- Left roll control surface of a 758 mm span model aeroplane.
- Datum: the hinge line, which runs straight across the aircraft; distances outward are from the aircraft's middle.
- It fills a recess in the wing from 34.8 to 292.2 mm out. The wing's fixed edge stands 0.6 mm ahead of the hinge line and leans 3° away from it toward both faces.
- It continues the wing's skin: flat underside 1.8 mm below the hinge line, top about 3 mm above it, trailing edge 17 mm behind it inboard and 14.5 mm outboard.
- Hinges: round film tabs, 12.5 mm across and 0.1 mm thick, centred on the hinge line at 48, 122, 196 and 270 mm.
- A control horn with two 1.6 mm pegs, 5 and 10 mm behind the hinge line, at 60 mm.
- Moves 20° each way. Air load up to 1 N, spread.
- Grass landings; 20,000 a year.

The air load is tiny and the knocks are not, so this is a solid strip of moulded bead foam, 255 mm long, with 1.2 mm of clearance at each end. The trailing edge stays 3 mm thick, which the beads can fill and which doesn't tear on grass.

The front edge starts 0.6 mm behind the hinge line and leans back 3° toward both faces. At 20° up its top corner swings forward past the hinge line and still keeps about 0.4 mm from the wing.

Four slits, 0.4 mm wide, take the hinge tabs. A 16 mm saw cuts them 6.4 mm deep from the hinge line, just more than the tab's 6.25 mm radius. They are sawn after moulding, because blades that thin would not last in a foam mould.

Two 1.7 mm holes go right through for the horn's pegs. Pins in the mould form them, so the horn is placed without a jig.

The part in build123d (millimetres):

```python
"""Aileron left, drawn where it stands in the aircraft: x runs forward, y to the left from the aircraft's middle, z up. The hinge line lies at x = 287, z = 56.8."""

import math
from functools import cache
from build123d import *

GLUE = 0.05
WING_Z = 55  # the underside is flat
AEROFOIL = [(0.008, 0.36), (0.03, 0.52), (0.08, 0.72), (0.18, 0.91), (0.34, 1), (0.52, 0.91), (0.76, 0.56)]  # back from the leading edge in chords, height in thicknesses
NOSE_HEIGHT, NOSE_UNDER = 0.23, [(0.008, 0.11), (0.03, 0.03), (0.08, 0)]
EDGE = 3  # trailing edge, the least that the foam fills
RIBS = [  # leading edge x, y, z; trailing edge x, y, z; thickness; height of the trailing edge
    (376, 0, 55, 270, 0, 55, 10.2, EDGE), (375.5, 120, 55, 270.5, 120, 55, 10.2, EDGE), (374.5, 200, 55, 271.5, 200, 55, 9.8, EDGE),
    (372, 250, 55, 272, 250, 55, 9.3, EDGE), (366.5, 288, 55, 272.5, 290, 55, 8.5, EDGE), (359.5, 312, 55.1, 272.2, 309, 55.3, 7.8, EDGE),
    (349.5, 334, 56.5, 270.3, 326, 57, 7.1, 3.1), (337, 352, 59.6, 266.9, 340.5, 60, 6.5, 3.3), (322.5, 365, 64, 262.8, 352, 63.8, 6, 3.6),
    (307, 373, 68.8, 258.7, 361, 68, 5.6, 3.9), (291, 377.2, 73.2, 255.1, 367.7, 72, 5.2, 4.1), (276, 378.7, 76.6, 252.2, 372.7, 75.5, 4.8, 4.1),
    (262, 379, 79, 250, 376.3, 78.3, 4.4, 4)]
AILERON_X = 287
AILERON_Z = 56.8
AILERON_FROM = 36
AILERON_TO = 291
HINGE_GAP, HINGE_VEE = 0.6, 3  # half the groove, and how its sides lean
SLIT_D, SLIT_T, SLIT_DEPTH = 16, 0.4, 6.4  # the saw that cuts them, and how far from the hinge's line
TAIL_Z, ELEVATOR_X = 36.5, 69.5
RUDDER_FOOT, RUDDER_RAKE = Vector(62, 0, 44), 27
HINGE_T = 3.9
WEDGE = 1  # of the tail surfaces only: each of their faces closes by this angle
HORN_Y, ELEVATOR_HORN_Y, RUDDER_HORN_Z = 60, 15, 53
HORN_PEGS, HORN_PEG_D, HORN_PEG_L = (-10, -5), 1.6, 3.2
RUDDER_KNEE = Vector(176, -6.4, 35.5)
AILERON_TABS = [48 + 74 * k for k in range(4)]
TABS = {"right": AILERON_TABS, "left": [-y for y in AILERON_TABS], "elevator": [-26, 26, -100, 100], "rudder": [-24, -54, -84]}  # along each hinge, the first beside the horn
UP, FORE, LEFT = Vector(0, 0, 1), Vector(1, 0, 0), Vector(0, 1, 0)


def tan(degrees):
    return math.tan(math.radians(degrees))


def pin(d, start, end):
    start, end = Vector(start), Vector(end)
    return Solid.make_cylinder(d / 2, (end - start).length, Plane(start, z_dir=end - start))


def prism(points, y0, y1):
    """A side-view outline (x, z), drawn from y0 to y1."""
    return Solid.extrude(Face(Wire.make_polygon([(x, y0, z) for x, z in points])), (0, y1 - y0, 0))


def even(rows, count, measure):
    """Rows at even steps, on curves that pass through the given ones and never overshoot them."""
    steps = [math.dist([a[k] for k in measure], [b[k] for k in measure]) for a, b in zip(rows, rows[1:])]
    rates = [[(v - u) / h for u, v in zip(a, b)] for a, b, h in zip(rows, rows[1:], steps)]
    slopes = [rates[0], *([2 * p * q / (p + q) if p * q > 0 else 0 for p, q in zip(a, b)] for a, b in zip(rates, rates[1:])), rates[-1]]
    out = []
    for i in range(count):
        s, k = i * sum(steps) / (count - 1), 0
        while k < len(steps) - 1 and s > steps[k]:
            s, k = s - steps[k], k + 1
        t, h = s / steps[k], steps[k]
        out.append([(1 + 2 * t) * (1 - t) ** 2 * a + t * (1 - t) ** 2 * h * p + t * t * (3 - 2 * t) * b + t * t * (t - 1) * h * q
                    for a, b, p, q in zip(rows[k], rows[k + 1], slopes[k], slopes[k + 1])])
    return out


def both_sides(rows, columns):
    return [[-v if k in columns else v for k, v in enumerate(r)] for r in rows[:0:-1]] + list(rows)


AILERON_HINGE = Plane((AILERON_X, 0, AILERON_Z), x_dir=FORE, z_dir=-UP)
ELEVATOR_HINGE = Plane((ELEVATOR_X, 0, TAIL_Z), x_dir=FORE, z_dir=-UP)
RUDDER_AXIS = Vector(-tan(RUDDER_RAKE), 0, 1).normalized()
RUDDER_FORE = LEFT.cross(RUDDER_AXIS)
RUDDER_HINGE = Plane(RUDDER_FOOT, x_dir=RUDDER_FORE, z_dir=LEFT)
HINGES = {"right": AILERON_HINGE, "left": AILERON_HINGE, "elevator": ELEVATOR_HINGE, "rudder": RUDDER_HINGE}


def rudder_line(z):
    return RUDDER_FOOT.X - (z - RUDDER_FOOT.Z) * tan(RUDDER_RAKE)


def rudder_horn_seat():
    """On the rudder's right face, with the blade in line with the rod."""
    out = (-LEFT - RUDDER_FORE * tan(WEDGE)).normalized()
    at = Vector(rudder_line(RUDDER_HORN_Z), -HINGE_T / 2, RUDDER_HORN_Z) - (RUDDER_FORE - LEFT * tan(WEDGE))
    way = RUDDER_KNEE - at
    return Plane(at, x_dir=way - out * way.dot(out), z_dir=out)


HORN_SEATS = {"right": AILERON_HINGE.shift_origin((AILERON_X, -HORN_Y, AILERON_Z)).offset(AILERON_Z - WING_Z),
              "left": AILERON_HINGE.shift_origin((AILERON_X, HORN_Y, AILERON_Z)).offset(AILERON_Z - WING_Z),
              "elevator": Plane((ELEVATOR_X, ELEVATOR_HORN_Y, TAIL_Z - HINGE_T / 2), x_dir=(1, 0, -tan(WEDGE)), z_dir=(-tan(WEDGE), 0, -1)), "rudder": rudder_horn_seat()}


def on_rib(row, u, h):
    """A point of a section's top, so many chords back and thicknesses up; the aerofoil is raised aft to the trailing edge's height."""
    front, rear, (thick, edge) = Vector(*row[:3]), Vector(*row[3:6]), row[6:]
    return front + (rear - front) * u + UP * (h * thick + max(edge - 0.25 * thick, 0) * u * u)


def rib(*row):
    """The wing's section in the upright plane through a leading and a trailing point."""
    rear = Vector(*row[3:6])
    top = [on_rib(row, u, h) for u, h in AEROFOIL[::-1]]
    bottom = [on_rib((*row[:7], 0), u, h) for u, h in [(0, NOSE_HEIGHT), *NOSE_UNDER]]
    spots = [-1, *(-math.sqrt(u) for u, _ in AEROFOIL[::-1]), 0, *(math.sqrt(u) for u, _ in NOSE_UNDER)]
    line = Edge.make_spline([rear + UP * row[7], *top, *bottom], parameters=spots)
    return Wire([line, Edge.make_line(bottom[-1], rear), Edge.make_line(rear, rear + UP * row[7])])


def wing_ribs():
    """Sections that close up toward the tips, where the wing turns most."""
    fine = even(both_sides(RIBS, (1, 4)), 2001, (0, 1, 2))
    return [fine[1000 + round(1000 * (0.85 * math.sin(k * math.pi / 56) + 0.15 * k / 28))] for k in range(-28, 29)]


@cache
def wing_skin():
    return Solid.make_loft([rib(*r) for r in wing_ribs()])


def behind_hinge(name, edge, y0, y1):
    """All that lies behind one side of a hinge's groove: edge is 1 for the fixed side, -1 for the moving one. The groove widens to both faces."""
    near, far = edge * HINGE_GAP, edge * (HINGE_GAP + 10 * tan(HINGE_VEE))
    return HINGES[name] * prism([(far, 10), (near, 0), (far, -10), (-60, -10), (-60, 10)], y0, y1)


def slits(name, edge):
    """Where the hinge's tabs are let into its fixed (1) or moving (-1) edge."""
    x = edge * (SLIT_DEPTH - SLIT_D / 2)
    return [HINGES[name] * pin(SLIT_D, (x, y, -SLIT_T / 2), (x, y, SLIT_T / 2)) for y in TABS[name]]


def slit(blank, *hinges):
    with BuildPart() as piece:
        add(blank)
        add([cut for name, edge in hinges for cut in slits(name, edge)], mode=Mode.SUBTRACT)
    return piece.part


def peg_holes(name):
    seat = HORN_SEATS[name]
    way = LEFT if name == "rudder" else UP
    return [pin(HORN_PEG_D + 2 * GLUE, p - way * 6, p + way * 6) for p in (seat.from_local_coords((x, 0, -HORN_PEG_L / 2)) for x in HORN_PEGS)]


def aileron_moulding(name):
    side = 1 if name == "right" else -1
    with BuildPart() as aileron:
        add(wing_skin())
        add(behind_hinge(name, -1, side * AILERON_FROM, side * AILERON_TO), mode=Mode.INTERSECT)
        add(peg_holes(name), mode=Mode.SUBTRACT)
    return aileron.part


result = slit(aileron_moulding('left'), ('left', -1))
```
